- Seals the room under a pump's first working diaphragm, so that this room can be held at inlet vacuum.
- 1 bar pushes it upward. Its centre moves ±2.5 mm at 2,700 rpm and tilts 2.3° each way. It lies 15.5 mm below the point about which the rod tilts, so it also swings ±0.6 mm sideways.
- Centre: clamped between a rod with a cup (16 mm wide, 1.5 mm deep) and a plastic head with an 11 mm spigot. The gap above the rod's face is 2 mm.
- Rim: lies in a 67.8 mm recess under a plastic ring. The gap is 1.7 mm inside 62.6 mm diameter and 3.2 mm outside it.
- Head and ring have rounded undersides, 12 and 8 mm radius, for it to lean on.
- A 0.2 mm fabric ply, 67.4 mm in diameter with a 13.4 mm bore, is supplied as an insert.
- Water and ethanol vapour above, air below.
- 2,000 a year.

This diaphragm carries up to the full bar, but it pumps nothing, so its shape can be simple: a flat FKM web 2 mm thick, compression moulded round the fabric ply. The ply runs from the centre clamp to the rim and carries the tension. The rubber only has to seal and flex, and it leans on the rounded parts above.

Both edges are held by beads, since a flat web would creep out of its clamp. The rim bead is 4 mm high in a 3.2 mm gap, a squeeze of a fifth. The inner bead points down into the rod's cup. There the rubber is 3.9 mm thick in 3.5 mm of room, a squeeze of a tenth.

The 12.4 mm bore clears the head's spigot, so the hard parts meet inside it.

CAD program (FreeCAD, mm):

```python
"""Stabilising diaphragm. Its inner bead lies in the cup of the rod."""

import FreeCAD as App
import Part
from FreeCAD import Vector

web_t = 2
bead_r = (32.5, 33.7)
bead_h = 4
ply_t = 0.2
rod_cup_h = 1.5


def turned(profile):
    """Revolves points (radius, height)."""
    points = [Vector(r, 0, z) for r, z in profile]
    face = Part.Face(Part.makePolygon(points + points[:1]))
    return face.revolve(Vector(0, 0, 0), Vector(0, 0, 1), 360)


rim = [(bead_r[1], -web_t / 2), (bead_r[1], bead_h - web_t / 2 - 0.4), (bead_r[1] - 0.4, bead_h - web_t / 2), (bead_r[0] + 0.4, bead_h - web_t / 2), (bead_r[0], bead_h - web_t / 2 - 0.4), (bead_r[0], web_t / 2)]
ply_bore = 13.4
ply_d = 2 * bead_r[1]


def make_ply():
    """Polyamide fabric that carries the pressure, in the middle of the web; the mould centres it by its rim."""
    return make_washer(ply_bore, ply_d, ply_t, -ply_t / 2)


def make_washer(bore, outside, thickness, z=0):
    return turned([(bore / 2, z), (outside / 2, z), (outside / 2, z + thickness), (bore / 2, z + thickness)])


cored = True

bore_r, bead_z = 6.2, -web_t / 2 - rod_cup_h - 0.4
diaphragm = turned([(bore_r, bead_z + 0.4), (bore_r + 0.4, bead_z), (7, bead_z), (7.4, bead_z + 0.4), (7.4, -web_t / 2), *rim, (bore_r, web_t / 2)])
if cored:
    diaphragm = diaphragm.cut(make_ply())

result = diaphragm
Part.show(result)
```
